In a buoy's head this plate lies between two hull rings and carries the electronics rack. Angles are from the right, counterclockwise from above.

- Rings above and below: 244 mm outside, 228 mm bore. Each presses an O-ring on the plate between 228 and 237.6 mm diameter, and must be centred.
- Twelve M6 tie rods pass outside the rings on a 128 mm radius, every 30 degrees, except that the one at 90 stands at 95.
- Four M6 rods hang the rack, up to 4 kg, on an 88 mm radius at 45, 135, 225 and 315 degrees.
- Two 42 mm motors pass through on a 69.9 mm radius, at 72.5 and −17.5 degrees.
- Cables come down on an 86 mm radius at 113, 157, 203, 247, 270 and 293 degrees.
- The rim meets the sea, to 20 m. Its outside follows the 270 mm hull.
- Two a year.

This is both a shelf and a slice of the pressure hull, so its faces matter more than its strength. I turn it on both sides from 6061, 10 mm thick and 270 mm across, and anodise it.

A lip on each face, 227.9 mm across and 5 mm high, centres a ring. Just outside it the flat face closes the ring's O-ring groove, so no hole is allowed there. The tie rods' 6.6 mm holes lie further out, in the wet rim; the rod at 95 degrees makes the stack fit one way only.

Inside, the rack's rods screw into the plate itself. Ten millimetres of M6 thread is far more than 1 kg a rod needs.

Motor holes of 48 mm leave 3 mm round each motor. The six cable holes are 18 mm, with both mouths chamfered so that they don't cut the leads. A 40 mm hole opens the centre.

CAD program (build123d, mm):

```python
"""Rack deck."""

import math
from build123d import *

def polar(r, angle):
    return r * math.cos(math.radians(angle)), r * math.sin(math.radians(angle))


def around(r, count, start=0):
    return [polar(r, start + 360 * k / count) for k in range(count)]


def turned(points, *angles):
    """The points, turned about the origin by each of the angles."""
    return [polar(math.hypot(x, y), math.degrees(math.atan2(y, x)) + a) for a in angles for x, y in points]


CLEAR = {2.5: 2.9, 3: 3.4, 4: 4.5, 5: 5.5, 6: 6.6, 8: 9}
PLAY = 0.1  # off a spigot's diameter (H8/f7)
EDGE, LEAD_IN = 0.5, 0.8
DECK_T = 10
HULL_D = 270
INDEX_ANGLE = 90
FIN_TURN = 45
RING_BORE = 228
LIP_H, LIP_WALL = 5, 4
TIE_R = 128
TIES = 12
TIE_OFF_PITCH = 5  # the rear rod stands aside, so that the plates stack one way only
TIE_AT = [polar(TIE_R, a + TIE_OFF_PITCH * (a == INDEX_ANGLE)) for a in range(0, 360, 360 // TIES)]
DECK_HOLE, LEAD_HOLE, MOTOR_HOLE = 40, 18, 48
PORT_R = 86
PORTS = {"GPS": 113, "left pod": 157, "radio": 203, "wind": 247, "switch": 270, "right pod": 293}
PORT_AT = [polar(PORT_R, a) for a in PORTS.values()]
PAIRS = (FIN_TURN, FIN_TURN - 90)
HUB_END = 56
MODULE = 1.5
TEETH = 30
WHEEL_FACE = 12
WORM_PITCH_D = 19.5
WORM_AT = (HUB_END + WHEEL_FACE / 2, (MODULE * TEETH + WORM_PITCH_D) / 2)
RACK_ROD_R = 88
RACK_ROD_AT = around(RACK_ROD_R, 4, 45)
BELOW = (Align.CENTER, Align.CENTER, Align.MAX)
FLIP = Rot(180, 0, 0)


def on(points, z, down=False):
    """Places on a level face, looking up or down."""
    return [Pos(x, y, z) * FLIP if down else Pos(x, y, z) for x, y in points]


def profile(*corners):
    """The half section of a turned piece, from corners (diameter, z) or (diameter, z, chamfer)."""
    with BuildSketch(Plane.XZ) as half:
        with BuildLine():
            Polyline(*[(c[0] / 2, c[1]) for c in corners], close=True)
        make_face()
        for d, z, size in (c for c in corners if len(c) == 3):
            chamfer(half.vertices().sort_by_distance((d / 2, z, 0))[0], size)
    return half.sketch


def drilled(d, depth, places):
    with Locations(*places):
        Cylinder(d / 2, depth, align=BELOW, mode=Mode.SUBTRACT)


def eased(d, places):
    """Chamfers on the mouths of holes."""
    with Locations(*places):
        Cone(d / 2, d / 2 + LEAD_IN, LEAD_IN, align=BELOW, mode=Mode.SUBTRACT)


def deck_section(lower_bore, upper_bore):
    """A bright plate, with a lip on each side that centres a ring."""
    low, high, top = lower_bore - PLAY, upper_bore - PLAY, DECK_T + LIP_H
    inner_low, inner_high = lower_bore - 2 * LIP_WALL, upper_bore - 2 * LIP_WALL
    return profile((DECK_HOLE, 0, EDGE), (inner_low, 0), (inner_low, -LIP_H), (low, -LIP_H, EDGE), (low, 0), (HULL_D, 0, EDGE),
                   (HULL_D, DECK_T, EDGE), (high, DECK_T), (high, top, EDGE), (inner_high, top), (inner_high, DECK_T), (DECK_HOLE, DECK_T, EDGE))


def by_worm(points):
    """Points round the axis of a motor and the worm on its shaft, for both motors, from the plate's centre."""
    return turned([(WORM_AT[0] + x, WORM_AT[1] + y) for x, y in points], *PAIRS)


with BuildPart() as deck:
    revolve(deck_section(RING_BORE, RING_BORE))
    drilled(CLEAR[6], DECK_T, on(TIE_AT, DECK_T))
    drilled(6, DECK_T, on(RACK_ROD_AT, DECK_T))
    drilled(LEAD_HOLE, DECK_T, on(PORT_AT, DECK_T))
    eased(LEAD_HOLE, on(PORT_AT, DECK_T) + on(PORT_AT, 0, down=True))
    drilled(MOTOR_HOLE, DECK_T, on(by_worm([(0, 0)]), DECK_T))

result = deck.part
```
